- Floor of an underwater vehicle's open frame. It carries the electrics, trim weights and tools.
- Datum: centreline x 0, mid-length y 0, bow toward −y.
- Side frames: inner faces at x ±280. M8 screws come through them at y −205, 25 and 255 and reach 30 mm inward.
- Bulkhead: foot 160 x 20 mm at y −50, held by M8 screws from below at x ±62.
- Two round housings, 157 mm, at y −155 and 245: four M6 each, on radius 60 at 45°.
- Sensor clamp: M8 at x −165 and −115, y −50.
- Six weights, 50 x 100 mm, one M8 each, at x ±220, y −58, 50 and 158.
- Tool skid: M8 at x ±260, y ±165.
- A vertical water jet, 161 mm across, passes at (0, 75).
- Load: about 430 N in all during a lift.
- Sea water; 40 a year.

The deck joins two frames and carries many bolted units, so a flat plate suits it. I take 15 mm polypropylene: it doesn't corrode, and it floats. It is routed to 560 x 535 mm, and the edge holes are drilled in a jig.

Threads in this plastic creep. Each side screw therefore runs in a 9 mm edge hole to a steel barrel nut, pressed into an 11.9 mm cross hole 22 mm from the edge. The edge hole leaves 3 mm of plate above and below it.

A 370 x 206 mm window lets the jet through with room to spare. It leaves 95 mm strips along the sides for weights and skid screws, and a 50 mm strip across at y −50 for bulkhead and sensor clamp. Smaller windows lie beneath and beside the housings, where their feet leave the plate free. Together the windows take away about 40 percent of the plate. Their corners have a radius of 20 mm.

The model, in CadQuery:

```python
"""Lower deck."""

import math
import cadquery as cq

CLEAR = {3: 3.4, 4: 4.5, 5: 5.5, 6: 6.6, 8: 9}  # ISO 273, medium
WIDTH = 600
SIDE_T = 20
INNER = WIDTH / 2 - SIDE_T
DECK_T = 15
LOWER_BOW = -230
LOWER_STERN = 305
PLATE_R = 12
LOWER_JOINTS = (-205, 25, 255)
LOWER_WINDOW_PAIRS = [(135, -130, 100, 110), (135, 245, 120, 64)]
LOWER_WINDOWS = [(0, 78, 370, 206), (0, -155, 56, 90), (0, 245, 56, 64)]
SKID_HOLES = (520, 330)  # four M8 bolts for a tool skid
PP_PRESS = 0.1  # barrel nuts are pressed into reamed holes this much smaller
BARREL_D = 12
BARREL_IN = 22
EDGE_HOLE_DEPTH = 38
BARREL_HOLE = BARREL_D - PP_PRESS
BULKHEAD_Y = -50
BULKHEAD_JOINT_X = 62
BOX_FOOT_R = 60
POD_CLAMP = (50, 45, 20)
POD_AT, BOX_Y, CAN_Y = (-140, BULKHEAD_Y), -155, 245
BALLAST_X = 220
BALLAST_Y = (-58, 50, 158)


def polar(r, angle):
    return (r * math.cos(math.radians(angle)), r * math.sin(math.radians(angle)))


def ring_of(r, count, start=0):
    return [polar(r, start + 360 * k / count) for k in range(count)]


def both_sides(points):
    return [(side * x, *rest) for x, *rest in points for side in (1, -1)]


def corners(width, length):
    return [(a * width / 2, b * length / 2) for a, b in ((1, 1), (-1, 1), (-1, -1), (1, -1))]


BOX_FEET = ring_of(BOX_FOOT_R, 4, 45)
BALLAST_AT = both_sides([(BALLAST_X, y) for y in BALLAST_Y])


def foot_screws(at, clamp):
    """The two screws under a saddle."""
    return [(at[0] + side * clamp[0] / 2, at[1]) for side in (1, -1)]


BULKHEAD_SCREWS = both_sides([(BULKHEAD_JOINT_X, BULKHEAD_Y)])
LOWER_M8_HOLES = foot_screws(POD_AT, POD_CLAMP) + BULKHEAD_SCREWS + BALLAST_AT + corners(*SKID_HOLES)
LOWER_M6_HOLES = [(x, y + middle) for middle in (BOX_Y, CAN_Y) for x, y in BOX_FEET]
BARRELS = both_sides([(INNER - BARREL_IN, y) for y in LOWER_JOINTS])


def rounded_plate(x, y, width, length, r):
    return (
        cq.Workplane("XY", origin=(x, y, 0))
        .rect(width, length)
        .extrude(DECK_T)
        .edges("|Z")
        .fillet(r)
    )


deck = rounded_plate(0, (LOWER_BOW + LOWER_STERN) / 2, 2 * INNER, LOWER_STERN - LOWER_BOW, PLATE_R)
for window in both_sides(LOWER_WINDOW_PAIRS) + LOWER_WINDOWS:
    deck = deck.cut(rounded_plate(*window, 20))

for points, d in ((LOWER_M8_HOLES, CLEAR[8]), (LOWER_M6_HOLES, CLEAR[6]), (BARRELS, BARREL_HOLE)):
    deck = deck.cut(cq.Workplane("XY").pushPoints(points).circle(d / 2).extrude(DECK_T))

for side in (1, -1):
    edge_holes = (
        cq.Workplane("YZ", origin=(side * INNER, 0, DECK_T / 2))
        .pushPoints([(y, 0) for y in LOWER_JOINTS])
        .circle(CLEAR[8] / 2)
        .extrude(-side * EDGE_HOLE_DEPTH)
    )
    deck = deck.cut(edge_holes)

result = deck
```
